A robot's base has a round cable drum, closed by two half covers. Design the right-hand one. Datum: drum axis and floor, x forward, right is −y.

- The cable guide inside, on the foot, reaches 180 mm radius. A stop dog sweeps past outside 188 mm, from z = 263 up, so screw heads at that height stay within that too.
- The foot's top is at z = 24, the turning column's underside at z = 284.
- At the front the cover meets its partner at y = 0. A joining strip behind has M5 threads 4° round from there, at z = 42 and 271. A rear strip has one at 129°, z = 271.
- Behind, it fixes to a flat pad on the connector housing at y = −130.5, with M5 threads at x = −145, z = 62 and 244. The housing ends at z = 260. Its frame's edge slants from x = −180 at the foot to −196 at the top.
- Removable for cable service; 400 a year.

The space between cable guide and stop dog is 8 mm, so the cover has to be thin and round. I use 2.5 mm DC01 sheet, cut by laser, folded, rolled to 183 mm outside radius and powder-coated. That leaves 0.5 mm to the cable guide, and an M5 button head ends at 185.75 mm, inside the dog's path.

The shell runs from z = 24.5 to 282, clear of foot and column. At 133° it folds outward, with a 3 mm inside radius, into a flat flap that lies on the housing's pad. The flap is shorter than the shell, z = 27 to 257, because the housing ends at 260. Its rear edge follows the slanted frame 2 mm away. The flap and its two screw heads reach further out than 188 mm, but the flap's top stays 6 mm below the stop dog.

All five holes are 5.5 mm for M5, and the threads are in the neighbours, so one person can take the cover off from outside. At the front the edge stops 0.3 mm short of the middle, which leaves a narrow seam for the paint.

The part in FreeCAD (millimetres):

```python
"""Right drum shell."""

import math
import FreeCAD as App
import Part
from FreeCAD import Vector

PZ = Vector(0, 0, 1)
ORIGIN = Vector(0, 0, 0)
CLEAR = {3: 3.4, 4: 4.5, 5: 5.5, 6: 6.6, 8: 9, 20: 22}  # ISO 273


def polar(radius, angle):
    return radius * math.cos(math.radians(angle)), radius * math.sin(math.radians(angle))


FOOT_TOP = 24
TOWER_FRONT = -136
TOWER_TOP = 260
TOWER_SIDE = 130.5
UPRIGHT_FOOT, UPRIGHT_HEAD = -180, -196  # the slanted front edge of the connector housing's frame
DRUM_R, DRUM_TOP, DRUM_SHEET = 183, 282, 2.5
DRUM_IN, DRUM_FOLD, DRUM_GAP = DRUM_R - DRUM_SHEET, 3, 0.1  # inner radius, radius of the fold, half the seam in degrees
DRUM_SWEEP = 180 - math.degrees(math.asin((TOWER_SIDE + DRUM_SHEET + DRUM_FOLD) / (DRUM_R + DRUM_FOLD)))
DRUM_LOW, FLAP_LOW, FLAP_TOP = FOOT_TOP + 0.5, FOOT_TOP + 3, TOWER_TOP - 3
FLAP_FOOT, FLAP_HEAD = UPRIGHT_FOOT + 2, UPRIGHT_HEAD + 2
STRIP = 6  # the strips that join the shells from inside
SEAM_SCREWS, REAR_SCREWS = [(4, 42), (4, 271)], [(129, 271)]  # angle and height, on each side

side = -1


def at(r, a, centre=(0, 0)):
    u, v = polar(r, a)
    return Vector(centre[0] + u, side * (centre[1] + v), DRUM_LOW)


fold, back = polar(DRUM_R + DRUM_FOLD, DRUM_SWEEP), DRUM_SWEEP + 180
flap_end = FLAP_HEAD - 1  # trimmed to the slanted edge below

walls = []
for r, bend in ((DRUM_R, DRUM_FOLD), (DRUM_IN, DRUM_FOLD + DRUM_SHEET)):
    walls.append([
        Part.Arc(at(r, DRUM_GAP), at(r, 90), at(r, DRUM_SWEEP)).toShape(),
        Part.Arc(at(bend, back, fold), at(bend, (back + 270) / 2, fold), at(bend, 270, fold)).toShape(),
        Part.LineSegment(at(bend, 270, fold), Vector(flap_end, side * (fold[1] - bend), DRUM_LOW)).toShape(),
    ])
outer, inner = walls
seam = Part.LineSegment(at(DRUM_IN, DRUM_GAP), at(DRUM_R, DRUM_GAP)).toShape()
end = Part.LineSegment(Vector(flap_end, side * (TOWER_SIDE + DRUM_SHEET), DRUM_LOW),
                       Vector(flap_end, side * TOWER_SIDE, DRUM_LOW)).toShape()
profile = Part.Face(Part.Wire(outer + [end] + inner[::-1] + [seam]))
shell = profile.extrude(Vector(0, 0, DRUM_TOP - DRUM_LOW))

for z0, z1 in ((DRUM_LOW, FLAP_LOW), (FLAP_TOP, DRUM_TOP)):  # the flap is lower than the shell
    sector = Part.makeCylinder(260, z1 - z0, Vector(0, 0, z0), PZ, 170 - (DRUM_SWEEP - 0.5))
    sector.rotate(ORIGIN, PZ, -170)
    shell = shell.cut(sector)

corners = [(FLAP_HEAD - 2, FLAP_LOW), (FLAP_FOOT, FLAP_LOW), (FLAP_HEAD, FLAP_TOP), (FLAP_HEAD - 2, FLAP_TOP)]
slant = Part.Face(Part.makePolygon([Vector(x, 0, z) for x, z in corners + corners[:1]]))
shell = shell.cut(slant.extrude(Vector(0, side * 140, 0)))

# drum screws
for a, z in SEAM_SCREWS + REAR_SCREWS:
    way = Vector(*polar(1, side * a), 0)
    start = way * (DRUM_R + 1) + Vector(0, 0, z)
    shell = shell.cut(Part.makeCylinder(CLEAR[5] / 2, STRIP + 1.5, start, way * -1))

# flap screws
for z in (62, 244):
    start = Vector(TOWER_FRONT - 9, side * (TOWER_SIDE - 1), z)
    shell = shell.cut(Part.makeCylinder(CLEAR[5] / 2, DRUM_SHEET + 2, start, Vector(0, side, 0)))

result = shell
Part.show(result)
```
